- Guide inside an upright oil separator tank. Air and oil enter sideways and must swirl round it, so that the oil is thrown on the tank's wall; the air then turns under its lower edge and rises to the filter element. The stream must not strike the element directly.
- It hangs from the flat underside of the tank's top ring (datum), which reaches from Ø244 out to the wall. Tank bore: Ø412.
- The element is Ø240 and ends 234 below the datum. The full oil level is 399 below.
- The inlet pipe, 42 bore, lies level at 89 below, and comes within 156 of the tank's axis.
- Flow: 7 m³/min of free air at 8 bar and about 97 °C, with 65 l/min of oil. The air should rise past the element at under 1 m/s.
- Equal pressure on both sides.
- 600 a year.

Two gaps set the diameter. Outside, the skirt has to clear the inlet pipe; at Ø294 it does so by about 9 and leaves a 59 mm channel for the swirl. Inside, the air needs room to rise slowly. The flow is 7/60 / 9 × 370/313 = 0.015 m³/s, and the ring between Ø290 and the Ø240 element has 0.021 m², which gives about 0.74 m/s.

It is 265 long. The lower edge is then 31 below the element, which shields the glass fibre from the stream, and 134 above the full oil level, which leaves the air a wide way round.

With equal pressure on both sides it carries little more than its own weight, so 2 mm sheet is enough and still welds easily to the thick ring. S235 is laser cut, rolled and seam welded. It stays bare: the oil protects it, and paint could flake into the oil.

The part in OpenSCAD (millimetres):

```openscad
// Swirl skirt.

$fn = 360;

SKIRT_D = 294;  // the air rises in it at 0.74 m/s
SKIRT_H = 265;  // it reaches 31 below the element
SKIRT_T = 2;

eps = 0.1;

module skirt() {
    translate([0, 0, -SKIRT_H])
        difference() {
            cylinder(d = SKIRT_D, h = SKIRT_H);
            translate([0, 0, -eps])
                cylinder(d = SKIRT_D - 2 * SKIRT_T, h = SKIRT_H + 2 * eps);
        }
}

skirt();
```
